All electrics of a benchtop robot are to be wired on the bench and then dropped into its base on one carrier. Coordinates are from its middle, x right, y back.

Its underside lies 8 mm above the base's floor, on six standoffs with M4 threads, at x −258, 115, 258 and y ±146. Room: 540 x 315 mm.

Threads in the units' undersides: 48 V supply M4 (−195 ± 25, 28 ± 75); 24 V supply M3 (−80, 88 ± 27.5).

Fixed from above, M4: 30 V supply (−90, −29 ± 60); filter (−205 ± 30, −122); relay rail (−110, −124 ± 23); controller (40, −87 ± 55); valve (45 ± 50, 113); four drives (198 ± 56, at −107, −35, 37, 109); earth lugs (−160, −107) and (−30, 3).

Circuit board: M3 (45 ± 45, 28 ± 30), 6 mm clear.

The bay between x −258 and 115 carries 2.4 kg. Dry indoor air. 300 a year.

This is a flat plate with many fixing points, so it is cut by laser from 2 mm DC01 steel, 536 x 308 mm, and zinc plated. Zinc conducts, so the earth lugs make contact without any masking.

Units fixed from above need threads, and 2 mm of sheet holds fewer than three turns of M4. I press in 20 M4 clinch nuts from below. They stand 2 mm proud, inside the 8 mm under the tray, and nobody has to hold a nut there. One of them sets the plate's depth: the relay rail's front nut, at y −147. An M4 clinch nut needs 6.9 mm from its centre to the plate's edge, or the edge bulges and the nut holds less. A plate 306 mm deep would give it only 6 mm. At 308 mm it has 7 mm, which still leaves 3 mm of room in front and 4 mm behind, as the standoffs hold the tray 0.5 mm forward of the room's middle. The two supplies with threads in their own undersides get plain clearance holes and are screwed on from below. The board stands on four pressed-in M3 standoffs.

The widest bay spans 373 mm. With 24 N in its middle the tray sags by 24 × 373³ / (48 × 210,000 × 205) = 0.6 mm, far from the floor. The corners are rounded to 3 mm.

CAD program (build123d, mm):

```python
"""Tray."""

import math
from collections import namedtuple
from build123d import *

CLEARANCE = {3: 3.4, 4: 4.5, 5: 5.5, 6: 6.6, 8: 9}
CLINCH = {3: (4.2, 6.3, 1.5), 4: (5.4, 7.9, 2)}  # a clinch nut's hole, body and height
TRAY_EARTHS = [(-160, 190), (-30, 300)]
FLOOR_T = 2
TRAY_W = 536
TRAY_L = 308  # leaves the relay rail's front clinch nut 7 mm to the edge; it needs 6.9
TRAY_Y = 297
TRAY_POSTS = [(x, y) for x in (-258, 115, 258) for y in (-146, 146)]
Unit = namedtuple("Unit", "x y w l h ears")
MOTOR_SUPPLY = Unit(-195, 325, 115, 215, 30, None)
LOGIC_SUPPLY = Unit(-80, 385, 97, 99, 30, None)
DRIVER_SUPPLY = Unit(-90, 268, 70, 110, 40, "y")
MAINS_FILTER = Unit(-205, 175, 50, 45, 30, "x")
STOP_RELAY = Unit(-110, 173, 80, 36, 45, None)
CONTROLLER = Unit(40, 210, 140, 100, 30, "y")
STROKE_VALVE = Unit(45, 410, 90, 18, 27, "x")
AXIS_DRIVES = [Unit(198, 190 + 72 * k, 102, 66, 34, "x") for k in range(4)]  # Y1, Y2, X, Z; holes 112 apart
MOTOR_SUPPLY_HOLES = [(x, y) for x in (-25, 25) for y in (-75, 75)]  # M4 in the underside of a 350 W case
LOGIC_SUPPLY_HOLES = [(0, -27.5), (0, 27.5)]  # M3 in the underside of a 75 W case
DIN_SCREWS = [(0, -23), (0, 23)]
BOARD_W = 100
BOARD_L = 70
BOARD_EDGE = 5
BOARD_AT = (45, 325)
FEEDER_SUPPLY = LOGIC_SUPPLY._replace(x=-66, y=216)
CUT = Mode.SUBTRACT


def point(axis, along, spot=(0, 0)):
    u, v = spot
    return Vector({"x": (along, u, v), "y": (u, along, v), "z": (u, v, along)}[axis])


def rect(w, h, r=0, at=(0, 0)):
    return [(at[0] + i * w / 2, at[1] + j * h / 2, r) for i, j in ((-1, -1), (1, -1), (1, 1), (-1, 1))]


def grid(du, dv, nu=2, nv=2, at=(0, 0)):
    return [(at[0] + du * (i - (nu - 1) / 2), at[1] + dv * (j - (nv - 1) / 2)) for i in range(nu) for j in range(nv)]


def shifted(spots, du=0, dv=0):
    return [(u + du, v + dv) for u, v in spots]


def outline(corners):
    """A sketch through corners (u, v) or (u, v, radius)."""
    with BuildSketch() as sketch:
        Polygon(*[c[:2] for c in corners], align=None)
        for radius in sorted({c[2] for c in corners if len(c) > 2 and c[2]}):
            marked = [Vector(*c[:2]) for c in corners if c[2:] == (radius,)]
            fillet([v for v in sketch.vertices() if any((Vector(v) - m).length < 1e-6 for m in marked)], radius)
    return sketch.sketch


def prism(axis, a, b, *outlines, mode=Mode.ADD):
    plane = {"x": Plane.YZ, "y": Plane.XZ, "z": Plane.XY}[axis]
    faces = [Location(point(axis, a)) * (plane * outline(corners).face()) for corners in outlines]
    extrude(faces, abs(b - a), dir=point(axis, math.copysign(1, b - a)), mode=mode)


def mouths(axis, a, b, spots):
    return Locations(*[Plane(point(axis, a, s), z_dir=point(axis, b - a)) for s in spots])


def rod(axis, a, b, d, spots=((0, 0),), mode=Mode.ADD):
    with mouths(axis, a, b, spots):
        Cylinder(d / 2, abs(b - a), align=(Align.CENTER, Align.CENTER, Align.MIN), mode=mode)


def drill(axis, a, b, d, spots=((0, 0),)):
    rod(axis, a, b, d, spots, CUT)


def clinch(axis, a, b, size, spots):
    """Holes for clinch nuts."""
    drill(axis, a, b, CLINCH[size][0], spots)


def pair(pitch, at=(0, 0)):
    return grid(pitch, 0, 2, 1, at)


def ears(unit):
    return pair(unit.w + 10) if unit.ears == "x" else grid(0, unit.l + 10, 1, 2)


def ear_spots(units):
    return [s for unit in units for s in shifted(ears(unit), unit.x, unit.y)]


TRAY_UNITS = [DRIVER_SUPPLY, MAINS_FILTER, CONTROLLER, STROKE_VALVE, *AXIS_DRIVES]
BOARD_HOLES = grid(BOARD_W - 2 * BOARD_EDGE, BOARD_L - 2 * BOARD_EDGE)
MOTOR_SUPPLY_SCREWS, RELAY_SCREWS = shifted(MOTOR_SUPPLY_HOLES, *MOTOR_SUPPLY[:2]), shifted(DIN_SCREWS, *STOP_RELAY[:2])
LOGIC_SUPPLY_SCREWS, FEEDER_SUPPLY_SCREWS = (shifted(LOGIC_SUPPLY_HOLES, unit.x, unit.y) for unit in (LOGIC_SUPPLY, FEEDER_SUPPLY))
TRAY_NUTS = ear_spots(TRAY_UNITS) + RELAY_SCREWS + TRAY_EARTHS

with BuildPart() as tray:
    prism("z", 0, FLOOR_T, rect(TRAY_W, TRAY_L, 3))
    drill("z", 0, FLOOR_T, CLEARANCE[4], TRAY_POSTS + shifted(MOTOR_SUPPLY_SCREWS, 0, -TRAY_Y))
    drill("z", 0, FLOOR_T, CLEARANCE[3], shifted(LOGIC_SUPPLY_SCREWS, 0, -TRAY_Y))
    drill("z", 0, FLOOR_T, 4.2, shifted(BOARD_HOLES, BOARD_AT[0], BOARD_AT[1] - TRAY_Y))  # M3 clinch standoffs
    clinch("z", 0, FLOOR_T, 4, shifted(TRAY_NUTS, 0, -TRAY_Y))

result = tray.part
```
